At the tail of a quadcopter, one part keeps the battery from shifting sideways or aft, gives its loose leads somewhere to hook, and carries the receiver's aerial; 300 a year. Taking x aft from the aircraft's middle and z from the underside of the frame plate, it fixes to two M3 threaded posts at (85, ±12) above the plate, and must pass hexagon spacers, 6.4 mm over corners and 10 mm long, at (36.4, ±23), which carry a tray at z = −10 that ends at x = 62. The pack is 58 mm wide, or up to 60 with other makes, ends at x = 66 and reaches from z = −15 to −52; M2 screw heads sit on a 20 mm square at x = 63, and the aerial is an upright dipole at (114, 24) with a 3 mm stem, 20 mm long, pointing forward at z = −12.

So many jobs in different directions would need a mould with several slides. For 300 a year it is printed in PA12.

A 7 mm thick spine lies under the plate. Two M3 screws hold it at the tail, with heads sunk 4 mm over a 3 mm floor. Its front end has two eyes of 7 mm bore round the spacers, which stop it from swinging and leave the tray's load to the spacers. The opening between them ends at x = 42.4 and leaves each eye on a neck 4.7 mm wide and 7 mm high, which at PA12's 48 MPa and a lever of 10 mm bears 48 × 7 × 4.7² / 6 / 10 = 124 N. An opening 4 mm longer, almost up to the jaws, would leave necks of 1.33 mm, which break at 10 N.

The jaws stand 60.4 mm apart, so a 60 mm pack goes in. Their edges open by 3 mm a side over 5 mm, from the front and from below, to lead the pack in. Two stops, each 11 mm wide, stand 0.3 mm behind the pack and overlap its end by 13 mm.

A cross-beam ends in two horns for the leads. The one away from the aerial leaves 25.5 − 15.8 = 9.7 mm beside the spine, which takes both leads of 4.5 mm. Inside the other, the aerial's stalk leaves 20.5 − 15.9 = 4.6 mm, just enough for one. A stalk 7 mm wide runs aft with a groove in its underside for the aerial's stem, which is tied in. An opening of 26 × 25 mm clears the M2 screws.

The model, in build123d:

```python
"""Battery bracket. Two jaws beside the pack, two stops behind it, two horns for its leads and a stalk for the receiver's aerial.

Here z counts from the ground under the battery strap: the underside of the frame plate, the brief's z = 0, lies at z = 54."""

import math
from build123d import *

MOTOR_X, FRONT_Y, REAR_Y = 93, 113, 121
ARM_ANGLE = 60  # from the centre line
MOULDED_HOLE = 3.4
PRINT_PLAY = 0.3
STRAP_T = 2
BATTERY_H = 37
PAD_T = 3
TRAY_T = 3
SPACER_H = 10
PAD_SQUEEZE = 1  # the strap draws the pack into its sponge pad with about 100 N
Z_PAD = STRAP_T + BATTERY_H
Z_TRAY = Z_PAD + PAD_T - PAD_SQUEEZE
Z_SPACER = Z_TRAY + TRAY_T
Z_PLATE = Z_SPACER + SPACER_H
ROOT_OUTER_Y = 23
TAIL_POST = (85, 12)
SPACER_D = 6.4
HEAD_ROOM_D = 6.4
BATTERY_L = 134
BATTERY_W = 58
BATTERY_X = -1
BATTERY_END = BATTERY_X + BATTERY_L / 2
JAW_X, JAW_L, JAW_DROP, BEAM_X, BEAM_L, BRACKET_W, BRACKET_T, SPINE_W, BRACKET_WALL = 47, 10, 23, 72, 8, 62, 7, 26, 4
JAW_PLAY, JAW_LEAD_IN, JAW_RAMP = 1.2, 3, 5  # a side; the jaws take a pack up to 60 wide, and lead it in from ahead and from below
HORN_L, STOP_L, STOP_W, STOP_Z, BRACKET_END = 7, 9, 11, 26, 90
VIDEO_X = 63
VIDEO_PITCH = 20
AERIAL_AT = (114, 24, 42)
AERIAL_D = 3
AERIAL_STEM_L = 20
STALK_W = 7
STALK_H = 5
STALK_END = 109
ON_FLOOR = (Align.CENTER, Align.CENTER, Align.MIN)
SLANT = math.tan(math.radians(ARM_ANGLE))


def both_sides(*points):
    return [(x, side * y) for x, y in points for side in (-1, 1)]


def on_arm(motor_y, y):
    """How far from the middle of the aircraft an arm's axis lies at y."""
    return MOTOR_X - (motor_y - y) / SLANT


OUTER_SCREWS = both_sides((-on_arm(FRONT_Y, ROOT_OUTER_Y), ROOT_OUTER_Y), (on_arm(REAR_Y, ROOT_OUTER_Y), ROOT_OUTER_Y))


def outline(corners, radius=0):
    """A face through the corners, rounded by their third number or else by radius."""
    with BuildSketch(mode=Mode.PRIVATE) as sketch:
        with BuildLine():
            Polyline(*[c[:2] for c in corners], close=True)
        make_face()
        for x, y, *own in corners:
            if r := own[0] if own else radius:
                fillet(sketch.vertices().sort_by_distance((x, y, 0))[0], r)
    return sketch.sketch


def symmetric(half):
    return [*half, *[(x, -y, *r) for x, y, *r in reversed(half)]]


half, spine, w = BRACKET_W / 2, SPINE_W / 2, BRACKET_WALL
inner, eye_x, under, foot = BATTERY_W / 2 + JAW_PLAY, OUTER_SCREWS[-1][0], Z_PLATE - BRACKET_T, Z_PLATE - JAW_DROP
_, stalk_y, stem_z = AERIAL_AT
with BuildPart() as part:
    with BuildSketch(Plane.XY.offset(under)):
        add(outline(symmetric([(eye_x - 5, ROOT_OUTER_Y + 5, 4), (eye_x + 5, ROOT_OUTER_Y + 5, 3), (JAW_X, spine + 2, 2), (BRACKET_END, spine + 3, 3)])))
    extrude(amount=BRACKET_T)
    with Locations(*[(x, y, Z_SPACER + PRINT_PLAY) for x, y in OUTER_SCREWS[2:]]):  # the spacers carry the tray, not the bracket
        Cylinder(SPACER_D / 2 + 1.5, SPACER_H - BRACKET_T, align=ON_FLOOR)
    with BuildSketch(Plane.YZ.offset(JAW_X)):
        jaw = [(spine, Z_PLATE, 0), (half - 3, Z_PLATE - 1, 6), (inner + w, under, 5), (inner + w, foot, 0), (inner + JAW_LEAD_IN, foot, 0), (inner, foot + JAW_RAMP, 0), (inner, under, 0)]
        add(outline([*jaw, *[(-y, z, r) for y, z, r in reversed(jaw)]]))
    extrude(amount=JAW_L)
    with BuildSketch(Plane.XY.offset(foot)):
        add(outline(symmetric([(JAW_X, inner + JAW_LEAD_IN), (JAW_X + JAW_RAMP, inner)])))
    extrude(amount=Z_TRAY - foot, mode=Mode.SUBTRACT)
    with BuildSketch(Plane.XY.offset(Z_PLATE)):
        add(outline(symmetric([(BEAM_X, half - 1, 1), (BEAM_X + BEAM_L + HORN_L, half, 1), (BEAM_X + BEAM_L + HORN_L, half - 3.5, 1), (BEAM_X + BEAM_L - 1, half - 5.5, 1), (BEAM_X + BEAM_L, spine, 0)])))
    extrude(amount=-5)
    with BuildSketch(Plane.XZ.offset(-(half - 2))):
        front = BATTERY_END + PRINT_PLAY
        stop = add(outline([(front, STOP_Z, 1), (front + STOP_L, STOP_Z + 2, 3), (front + STOP_L + 1, Z_PLATE - 2, 0), (BEAM_X + 1, Z_PLATE - 2, 0), (front, Z_PAD, 3)]))
    mirror(extrude(amount=STOP_W), Plane.XZ)
    with BuildSketch(Plane.XZ.offset(-stalk_y)):
        knee = STALK_END - AERIAL_STEM_L + 5
        add(outline([(BEAM_X, Z_PLATE - 1, 0), (BEAM_X, under, 0), (knee - 8, under, 3), (knee, stem_z, 0), (STALK_END, stem_z, 0), (STALK_END, stem_z + STALK_H, 1), (knee + 3, stem_z + STALK_H, 3), (knee - 7, Z_PLATE - 1, 3)]))
    extrude(amount=STALK_W / 2, both=True)
    with Locations(Pos(STALK_END, stalk_y, stem_z) * Rot(0, -90, 0)):
        Cylinder(AERIAL_D / 2, AERIAL_STEM_L, align=ON_FLOOR, mode=Mode.SUBTRACT)  # the aerial's stem lies in this groove
    with BuildSketch(Plane.XY.offset(Z_SPACER)):
        with Locations((VIDEO_X, 0)):
            RectangleRounded(VIDEO_PITCH + 6, VIDEO_PITCH + 5, 2.5)  # air and room for the video unit's screws
        with Locations((eye_x - 1, 0)):
            RectangleRounded(14, 2 * ROOT_OUTER_Y - 14, 3)  # ends well ahead of the jaws, to leave each eye a neck 4.7 wide
        with Locations(*OUTER_SCREWS[2:]):
            Circle(SPACER_D / 2 + PRINT_PLAY)
    extrude(amount=SPACER_H, mode=Mode.SUBTRACT)
    with Locations(*[Pos(x, y, Z_SPACER) * Rot(180, 0, 0) for x, y in both_sides(TAIL_POST)]):
        CounterBoreHole(MOULDED_HOLE / 2, HEAD_ROOM_D / 2, SPACER_H - 3)

result = part.part
```
